This block holds a servo actuator's thrust bearings and joins motor housing to encoder housing, under 11.1 kN both ways; 400 a year.

Forward from the rear joint face:
- Encoder housing: 64 mm bore, M8 bolts at (33.2, 18) mm and quarter turns.
- Motor housing: joint at 50.8 mm, 76 mm bore, M8 threads at (±32.5, ±32.5).
- Both joints, IP67: 3 mm dowel at (36.5, -21.5); O-ring 61 x 1.5 mm at the rear, 72 x 2 mm at the front.
- Bearing pair: 52 mm outside, from 15.6 to 45.6 mm; shoulder to 46 mm.
- Front clamping ring: 68.8 by 10 mm, six M4 screws on a 30.5 mm radius at 0, 55, 125, 180, 240 and 300°.
- Rear end, at -5.5 mm: M3 screws on a 27 mm radius at 0, 160, 180 and 340°, those at 160 and 340° for the 460 V motor's earth lugs, on bare metal; 2.6 mm pegs, pressed in at (-1, -27) and (7, -27); a 47.9 mm shaft cover.

Four motor leads in 4.6 mm sleeves pass above the axis. The rotor's air gap is 0.5 mm.

The air gap sets the method: bearing seat and front spigot are cut in one set-up, from 6061 square bar.

The shoulder between 52 and 46 mm meets the bearing only from the seal's edge at 47.5 mm to the rounded corner at 50 mm. That is 191 mm², so peak thrust presses on it with 58 MPa, about a quarter of 6061-T6's yield stress. The other way, the ring's six M4 screws carry it, 1.9 kN each. The bearings stand 0.5 mm proud, so the ring always clamps them.

Four M8 screws in the corners hold the block to the motor housing, 2.8 kN each. Their heads are sunk 9 mm, under the encoder housing.

The leads are the awkward part. Between the bearing seat's radius of 26 mm and the rear O-ring groove's floor at 30.8 mm there is 4.8 mm. A straight 4.5 mm hole would leave 0.15 mm on each side. I lean the holes outward by 5.5 degrees, so they pass under the groove and over the bearings with about 0.9 mm of wall.

CAD program (CadQuery, mm):

```python
"""Bearing block."""

import math
import cadquery as cq

FRAME = 83.6
CORNER_R = 7
EDGE = 0.4
CAP_L = 17
CASE_L = 35.4
BLOCK_L = 50.8
CASE_X = CAP_L
BLOCK_X = CASE_X + CASE_L
BOLT_AT = 32.5  # the corner holes lie on a circle of 92
REAR_BOLT_OUT = 33.2
REAR_BOLT_ALONG = 18
CORNERS = [(BOLT_AT, BOLT_AT), (-BOLT_AT, BOLT_AT), (-BOLT_AT, -BOLT_AT), (BOLT_AT, -BOLT_AT)]
PINWHEEL = [(REAR_BOLT_OUT, REAR_BOLT_ALONG), (-REAR_BOLT_ALONG, REAR_BOLT_OUT), (-REAR_BOLT_OUT, -REAR_BOLT_ALONG), (REAR_BOLT_ALONG, -REAR_BOLT_OUT)]
M8_CLEAR = 8.5
M8_HEAD_BORE = 14
DOWEL_D = 3
DOWEL_DEPTH = 5.5
DOWEL_AT = (36.5, -21.5)
DOWEL_SLIP_D = DOWEL_D + 0.1  # the motor housing's dowel slips into the block, which its spigot centres
LEAD_IN, SPIGOT_PLAY = 0.6, 0.06
STATOR_D, STATOR_SPIGOT_L = 76, 9
CASE_BORE, CASE_SPIGOT_L = 64, 5.5
BIG_GROOVE_D = 72.8
BIG_GROOVE_W = 2.7
BIG_GROOVE_AT = 3
SMALL_GROOVE_D = 61.6
SMALL_GROOVE_W = 2
SMALL_GROOVE_AT = 1.6
THRUST_D = 52
THRUST_W = 15
THRUST_SHOULDER_D = 46
BEARING_X = 68
RETAINER_X = BEARING_X + 2 * THRUST_W
CLAMP_GAP = 0.5  # the outer rings stand proud of their seat, so the retainer clamps them at any tolerance
RECESS_X = RETAINER_X - CLAMP_GAP
RECESS_D = 69
RETAINER_CIRCLE_R = 30.5
RETAINER_THREAD_L = 11
RETAINER_ANGLES = (0, 55, 125, 180, 240, 300)  # uneven, so the retainer fits one way only
RETAINER_SCREWS = [(RETAINER_CIRCLE_R * math.cos(math.radians(a)), RETAINER_CIRCLE_R * math.sin(math.radians(a))) for a in RETAINER_ANGLES]
WIRE_HOLE_D, WIRE_HOLE_R, WIRE_PITCH, WIRE_LEAN = 4.5, 27.2, 5.5, 5.5  # four straight holes that lean over the bearings and under the rear seal
WIRE_HOLES = [(k * WIRE_PITCH, math.sqrt(WIRE_HOLE_R ** 2 - (k * WIRE_PITCH) ** 2)) for k in (-1.5, -0.5, 0.5, 1.5)]  # on the block's rear face
BLOCK_BACK_X = BLOCK_X - CASE_SPIGOT_L
WIRE_HOLE_L = (RECESS_X - BLOCK_BACK_X) / math.cos(math.radians(WIRE_LEAN))
TETHER_R, EARTH_ANGLES, BLOCK_M3_L, BLOCK_M8_L = 27, (160, 340), 8, 19
TETHER_POSTS = [(TETHER_R, 0), (-TETHER_R, 0)]
BLOCK_M3 = TETHER_POSTS + [(TETHER_R * math.cos(math.radians(a)), TETHER_R * math.sin(math.radians(a))) for a in EARTH_ANGLES]
PEG_D = 2.5
PEG_L = 4
PEGS = [(-1, -27), (7, -27)]
BLOCK_HEAD_DEPTH = 9
SHROUD_SEAT_D = 48
SHROUD_SEAT_L = 3


def level(z):
    return cq.Workplane("XY", origin=(0, 0, z))


def outer_groove(d, z, width):
    return level(z).circle(d / 2 + 4).circle(d / 2).extrude(width)


def wire_hole(place):
    """The plane at a wire hole's rear mouth, square to the hole, in the block's coordinates."""
    lean = math.radians(WIRE_LEAN)
    return cq.Plane(origin=(*place, -CASE_SPIGOT_L), xDir=(1, 0, 0), normal=(0, math.sin(lean), math.cos(lean)))


def holes(z, places, d, depth):
    """Cylinders for a pattern of holes."""
    return level(z).pushPoints(places).circle(d / 2).extrude(depth)


rear, front = -CASE_SPIGOT_L, BLOCK_L + STATOR_SPIGOT_L
shoulder, floor = BEARING_X - BLOCK_X, RECESS_X - BLOCK_X

rear_spigot = level(rear).circle((CASE_BORE - SPIGOT_PLAY) / 2).extrude(CASE_SPIGOT_L).faces("<Z").edges().chamfer(EDGE)
front_spigot = level(BLOCK_L).circle((STATOR_D - SPIGOT_PLAY) / 2).extrude(STATOR_SPIGOT_L).faces(">Z").edges().chamfer(LEAD_IN)
bore = (
    cq.Workplane("XZ")
    .polyline([
        (0, rear),
        (SHROUD_SEAT_D / 2 + EDGE, rear),
        (SHROUD_SEAT_D / 2, rear + EDGE),
        (SHROUD_SEAT_D / 2, rear + SHROUD_SEAT_L),
        (THRUST_SHOULDER_D / 2, rear + SHROUD_SEAT_L),
        (THRUST_SHOULDER_D / 2, shoulder),
        (THRUST_D / 2, shoulder),
        (THRUST_D / 2, floor - EDGE),
        (THRUST_D / 2 + EDGE, floor),
        (RECESS_D / 2, floor),
        (RECESS_D / 2, front - EDGE),
        (RECESS_D / 2 + EDGE, front),
        (0, front),
    ])
    .close()
    .revolve(360, (0, 0, 0), (0, 1, 0))
)

block = (
    cq.Workplane("XY")
    .box(FRAME, FRAME, BLOCK_L, centered=(True, True, False))
    .edges("|Z").fillet(CORNER_R)
    .faces("<Z or >Z").edges().chamfer(EDGE)
    .union(rear_spigot)
    .union(front_spigot)
    .cut(outer_groove(SMALL_GROOVE_D, -SMALL_GROOVE_AT - SMALL_GROOVE_W, SMALL_GROOVE_W))
    .cut(outer_groove(BIG_GROOVE_D, BLOCK_L + BIG_GROOVE_AT, BIG_GROOVE_W))
    .cut(bore)
    .cut(holes(0, CORNERS, M8_CLEAR, BLOCK_L))
    .cut(holes(0, CORNERS, M8_HEAD_BORE, BLOCK_HEAD_DEPTH))
    .cut(holes(0, PINWHEEL, 8, BLOCK_M8_L))
    .cut(holes(rear, BLOCK_M3, 3, BLOCK_M3_L))
    .cut(holes(floor, RETAINER_SCREWS, 4, -RETAINER_THREAD_L))
    .cut(holes(rear, PEGS, PEG_D, PEG_L + 0.5))
)
for place in WIRE_HOLES:
    block = block.cut(cq.Workplane(wire_hole(place)).workplane(offset=-0.5).circle(WIRE_HOLE_D / 2).extrude(WIRE_HOLE_L + 1))
block = (
    block
    .cut(holes(0, [DOWEL_AT], DOWEL_D, DOWEL_DEPTH))
    .cut(holes(BLOCK_L, [DOWEL_AT], DOWEL_SLIP_D, -DOWEL_DEPTH))
)

result = block
```
